- Takes current from the plus end of an AAA cell in a toy to a soldered lead or fuse leg. Two per toy, 400,000 a year.
- It slides into a blind slot in a plastic bay: 9.95 mm wide at the mouth, 11.2 mm deep, the cell's axis 5.8 mm from the mouth.
- Behind the cell's axis a rib 2.4 mm wide backs the part. Rails stand from 0.65 to 1.65 mm in front of the rib's face, with a 6.6 mm gap between them.
- The cell's pip is 3.7 mm across and stands 1.2 mm proud; it must touch. A cell put in backwards rests its flat end on the rails and must not touch.
- A slit 3.8 by 1 mm leads out through the slot's 1.6 mm floor, in line with the cell's axis. The joint is made beyond it, with wire up to 0.5 mm thick.
- Cell force: about 4.2 N, from a spring at the cell's other end. Current: 5 mA at most in normal use; the fuse holds 0.1 A.
- It must stay put when the cells are out.

At 400,000 a year a progressive die is the cheap way to make a flat contact. Brass C260 forms well and solders easily, and nickel plating keeps the touching face from tarnishing. The spring is at the cell's other end, so this piece can be a plain plate 0.3 mm thick, 9.6 by 10.8 mm.

A dimple 0.9 mm high reaches for the pip. Plate and dimple together are 1.2 mm, so with the plate on its rib the dimple stops 0.45 mm short of the rails' front. A pip 1.2 mm proud gets there; a flat end doesn't.

One barb on each side adds 0.35 mm and bites about 0.2 mm into the slot's wall, so no screw or glue is needed. Cut corners of 0.6 mm lead the plate in. The tab is 3.2 mm wide and 8 mm long, so 6.4 mm stands clear of the floor for soldering, with a 1.2 mm hole for the wire.

CAD program (CadQuery, mm):

```python
"""Plus contact."""

import cadquery as cq

PLATE_T, PLATE_HIGH, PLATE_WIDE, BARB, DIMPLE = 0.3, 10.8, 9.6, 0.35, (2.6, 0.9)  # each barb bites 0.2 into its slot
TAB, TAB_HOLE = (3.2, 8), 1.2  # solder tab
TAB_HOLE_Y = PLATE_HIGH / 2 + TAB[1] - 1.8


def plate_outline():
    """The corners of a contact plate, with a barb on each side and a solder tab at +y."""
    x, y = PLATE_WIDE / 2, PLATE_HIGH / 2
    side = [(x - 0.6, -y), (x, 0.6 - y), (x, -1), (x + BARB, -0.3), (x + BARB, 0.3), (x, 1), (x, y - 0.6), (x - 0.6, y)]
    side += [(TAB[0] / 2, y), (TAB[0] / 2, y + TAB[1] - 0.6), (TAB[0] / 2 - 0.6, y + TAB[1])]
    return side + [(-x, y) for x, y in reversed(side)]


r, high = DIMPLE[0] / 2, DIMPLE[1]
dimple = cq.Workplane(obj=cq.Solid.makeCone(r + high, r, high))

plate = (
    cq.Workplane("XY")
    .polyline(plate_outline())
    .close()
    .moveTo(0, TAB_HOLE_Y)
    .circle(TAB_HOLE / 2)
    .extrude(PLATE_T)
    .union(dimple.translate((0, 0, PLATE_T)))
    .cut(dimple)
)

result = plate
```
